Left side frame of a small indoor phone rover; 5 a year. Sizes in mm: x outward from the rover's centreline, y forward, z above the floor.

- Main plane: inner face at x 43.5; the track starts at 47.6. Inward parts may reach 40.5 at the idler, and further above the deck.
- Deck: top at z 42, M3 points at x 35, y ±50.
- Gear motor: axis y 42.5, z 31.7; face 12 x 10, bush 4, two M1.6 holes 9 apart along y; 0.18 N m peak.
- Idler axle: M4 hexagon bolt, head inside, y -40, z 31.7, adjustable 1 forward and 3 back.
- Outer plate: M3 screws at y 0, z 46.7 and 16.7, the lower running on into the battery tray; 14 x 3 tenon between.
- Tilt stepper outside: boss 9 at y -4, z 138; M3 ear at y -13.5, z 121.3.
- Phone cradle: its 5 wide lug, up to 10.8 from the tilt axis, enters 1.5. Stop it 1° above forward and 1° past vertical.
- A 2.4 lead may run down the front edge.
- Lifting by this frame, held below the stepper: 860 N mm sideways bending.

One plate has to carry the wheels low down and the stepper high up, and take sideways bending when someone lifts the rover by it. I print it in PETG on its outer face, so the struts bend along the layers.

The plate is 3 mm thick. Two windows lighten the tower. At the sill the struts are 17.8 and 11.8 mm wide, so 860 N mm gives 860 / (29.6 x 9 / 6) = 19 MPa.

Two 4 mm feet reach inward onto the deck and take countersunk screws. A 1.2 mm recess locates the gearbox and keeps it from turning. The idler bolt's head slides between flats in a boss 2.8 mm high, so its nut can be tightened from outside alone.

The cradle's lug swings in a bay 2 mm deep whose ends are the two stops; 1 mm of wall remains behind it. Two small clips on the front edge can take the lead.

The model, in FreeCAD:

```python
"""Left frame: the right one mirrored, so the brief's x is negative here."""

import FreeCAD as App
import Part
from FreeCAD import Vector
from math import asin, atan2, cos, degrees, radians, sin

PITCH, TEETH, LINKS = 15, 12, 23
KNUCKLE_R = 3
PITCH_R = PITCH / 2 / sin(radians(180 / TEETH))
PHASE = degrees(asin(PITCH / 4 / PITCH_R))  # both runs lie level
CENTRES = (LINKS - TEETH) * PITCH / 2
REAR_Y = -40
FRONT_Y = REAR_Y + CENTRES
AXLE_Z = PITCH_R * cos(radians(PHASE)) + KNUCKLE_R
AXLE_HEAD_FLATS = 7
AXLE_HEAD_H = 2.8
AXLE_BOSS_D = 14
EASE, TAKE_UP = 1, 3  # the idler's axle slides forward to close the track, and back to tension it; its nut clamps it
AXLE_SLOT_Y, AXLE_TRAVEL = REAR_Y + (EASE - TAKE_UP) / 2, EASE + TAKE_UP
FRAME_X, FRAME_T, FRAME_R = 43.5, 3, 28.5
FRAME_OUT = FRAME_X + FRAME_T
SILL_Z = AXLE_Z + FRAME_R
TOWER = [(-51, 52), (-20, 131), (-17, 145), (-10, 151), (0, 151), (6, 144), (53, 52)]
LOWER_WINDOW = [(-30, SILL_Z), (37, SILL_Z), (22, 85), (-21, 85)]
UPPER_WINDOW = [(-15, 98), (16, 98), (6, 115), (-8, 115)]
LEAD_CLIP_ZS, LEAD_CLIP_L, LEAD_CLIP_LIP, LEAD_CLIP_FLOOR = (104, 84), 6, 1.6, 0.8  # hold the phone's lead on the tower's front edge
FOOT_T, FOOT_X, FOOT_SCREW_X, FOOT_SCREW_Y = 4, 31, 35, 50
REAR_FOOT = [(FRAME_X, -58), (FOOT_X, -58), (FOOT_X, -44), (37, -44), (FRAME_X, -35)]
FRONT_FOOT = [(FRAME_X, 43.5), (FOOT_X, 43.5), (FOOT_X, 55), (36, 55), (FRAME_X, 60)]
POST_Y = 0
POST_SPAN = 30
WEB_T = 3
TENON_L = 14
UPPER_POST_Z, LOWER_POST_Z = AXLE_Z + POST_SPAN / 2, AXLE_Z - POST_SPAN / 2
N20_W = 12
N20_H = 10
N20_BUSH_D = 4
N20_HOLES = 9
N20_RECESS = 1.2
DECK_Z = 38
DECK_T = 4
DECK_TOP = DECK_Z + DECK_T
SHAFT_OFFSET = 8
EAR_SPAN = 35
STEP_BOSS_D = 9
STEPPER_LEAN = 5
TILT_Y, TILT_Z, LEAN = -4, 138, 28
TILT_RANGE = [1 - LEAN, 91 - LEAN]  # upright to flat, between stops; the steppers find their zero by running against the first
CHEEK_TOP = 10.5
STOP_W = 5
STOP_BAY_R = 6.6
STOP_BAY_DEPTH = 2
LEAD_D = 2.4
M3_CLEAR = 3.4
M4_CLEAR = 4.3
M16_CLEAR = 1.9
INSERT_D = 4
CSK_D = 5.5
SIDES = (-1, 1)  # left, right


def stepper_place(side):
    """The stepper's flange on the outside of a tower, shaft inward, lead cover to the rear."""
    turn = App.Rotation(Vector(1, 0, 0), -STEPPER_LEAN) * App.Rotation(Vector(0, 1, 0), -side * 90)
    return App.Placement(Vector(side * FRAME_OUT, TILT_Y, TILT_Z), turn)


_, EAR_Y, EAR_Z = stepper_place(1).multVec(Vector(-EAR_SPAN / 2, -SHAFT_OFFSET, 0))


def front_edge(z):
    """A place on the tower's front edge, at the frame's inside: its y points out of the edge, its z up along it."""
    (y0, z0), (y1, z1) = TOWER[-2:]
    y = y0 + (y1 - y0) * (z - z0) / (z1 - z0)
    return App.Placement(Vector(FRAME_X, y, z), App.Rotation(Vector(1, 0, 0), degrees(atan2(y1 - y0, z0 - z1))))


def prism(points, depth):
    """A polygon of (y, z) points on the frame's inside, extruded along x."""
    points = [Vector(FRAME_X, y, z) for y, z in points]
    return Part.Face(Part.makePolygon(points + points[:1])).extrude(Vector(depth, 0, 0))


def disc(y, z, d, depth=FRAME_T):
    return Part.makeCylinder(d / 2, depth, Vector(FRAME_X, y, z), Vector(1, 0, 0))


def block(y, z, width, height, depth):
    return Part.makeBox(depth, width, height, Vector(FRAME_X, y - width / 2, z - height / 2))


def slot(y, z, centres, d, depth):
    """A slot along y, centred on (y, z)."""
    a, r = centres / 2, d / 2
    p = [Vector(FRAME_X, y + u, z + v) for u, v in
         ((-a, -r), (a, -r), (a + r, 0), (a, r), (-a, r), (-a - r, 0))]
    curves = [
        Part.LineSegment(p[0], p[1]),
        Part.Arc(p[1], p[2], p[3]),
        Part.LineSegment(p[3], p[4]),
        Part.Arc(p[4], p[5], p[0]),
    ]
    return Part.Face(Part.Wire([c.toShape() for c in curves])).extrude(Vector(depth, 0, 0))


def make_right_frame():
    play, ends = 0.3, [LEAN + tilt for tilt in TILT_RANGE]
    edges = [front_edge(z).toMatrix() for z in LEAD_CLIP_ZS]

    clip_w = 2 * (LEAD_D + LEAD_CLIP_LIP)
    clip = Part.makeBox(FRAME_T, clip_w, LEAD_CLIP_L, Vector(0, -clip_w / 2, -LEAD_CLIP_L / 2))
    frame = prism(TOWER, FRAME_T).multiFuse(
        [slot((REAR_Y + FRONT_Y) / 2, AXLE_Z, CENTRES, 2 * FRAME_R, FRAME_T)]
        + [clip.transformed(edge) for edge in edges]
    ).removeSplitter()

    frame = frame.cut([
        prism(LOWER_WINDOW, FRAME_T),
        prism(UPPER_WINDOW, FRAME_T),
        disc(TILT_Y, TILT_Z, STEP_BOSS_D + play),  # 28BYJ-48 boss
        disc(EAR_Y, EAR_Z, M3_CLEAR),
        disc(POST_Y, LOWER_POST_Z, M3_CLEAR),
        disc(POST_Y, UPPER_POST_Z, INSERT_D),
        block(POST_Y, AXLE_Z, WEB_T + play, TENON_L + play, FRAME_T),
        slot(AXLE_SLOT_Y, AXLE_Z, AXLE_TRAVEL, M4_CLEAR, FRAME_T),
        disc(FRONT_Y, AXLE_Z, N20_BUSH_D + play),  # N20 bush and face screws
        disc(FRONT_Y - N20_HOLES / 2, AXLE_Z, M16_CLEAR),
        disc(FRONT_Y + N20_HOLES / 2, AXLE_Z, M16_CLEAR),
    ])
    frame = frame.cut(block(FRONT_Y, AXLE_Z, N20_W + play, N20_H + play, N20_RECESS))

    lead = Part.makeBox(FRAME_T - LEAD_CLIP_FLOOR, LEAD_D, 2 * LEAD_CLIP_L, Vector(0, 0, -LEAD_CLIP_L))
    frame = frame.cut([lead.transformed(edge) for edge in edges])

    # the bay's ends stop the cradle upright and flat
    reach = 2 * CHEEK_TOP
    bay = prism(
        [(TILT_Y, TILT_Z)]
        + [(TILT_Y + reach * cos(radians(a)), TILT_Z + reach * sin(radians(a))) for a in (ends[0], sum(ends) / 2, ends[1])],
        STOP_BAY_DEPTH,
    )
    stop = Part.makeBox(STOP_BAY_DEPTH, reach, STOP_W, Vector(FRAME_X, TILT_Y, TILT_Z - STOP_W / 2))
    bay = bay.multiFuse([stop.rotated(Vector(FRAME_X, TILT_Y, TILT_Z), Vector(1, 0, 0), angle) for angle in ends])
    bay = bay.removeSplitter().cut(disc(TILT_Y, TILT_Z, 2 * STOP_BAY_R, STOP_BAY_DEPTH))
    frame = frame.cut(bay)

    # the idler axle's head slides in it and can't turn
    flat = (AXLE_HEAD_FLATS + play) / 2
    corner = flat / cos(radians(30))
    tip, shoulder = AXLE_TRAVEL / 2 + corner, AXLE_TRAVEL / 2 + corner / 2
    head = [(tip, 0), (shoulder, flat), (-shoulder, flat), (-tip, 0), (-shoulder, -flat), (shoulder, -flat)]
    boss = slot(AXLE_SLOT_Y, AXLE_Z, AXLE_TRAVEL, AXLE_BOSS_D, -AXLE_HEAD_H)
    boss = boss.cut(prism([(AXLE_SLOT_Y + y, AXLE_Z + z) for y, z in head], -AXLE_HEAD_H))

    feet = []
    for foot in (REAR_FOOT, FRONT_FOOT):
        points = [Vector(x, y, DECK_TOP) for x, y in foot]
        feet.append(Part.Face(Part.makePolygon(points + points[:1])).extrude(Vector(0, 0, FOOT_T)))
    frame = frame.multiFuse([boss] + feet).removeSplitter()

    down = Vector(0, 0, -1)
    for s in SIDES:
        top = Vector(FOOT_SCREW_X, s * FOOT_SCREW_Y, DECK_TOP + FOOT_T)
        frame = frame.cut(Part.makeCylinder(M3_CLEAR / 2, FOOT_T, top, down))
        frame = frame.cut(Part.makeCone(CSK_D / 2, M3_CLEAR / 2, (CSK_D - M3_CLEAR) / 2, top, down))
    return frame.removeSplitter()


result = make_right_frame().mirror(Vector(0, 0, 0), Vector(1, 0, 0))
Part.show(result)
```
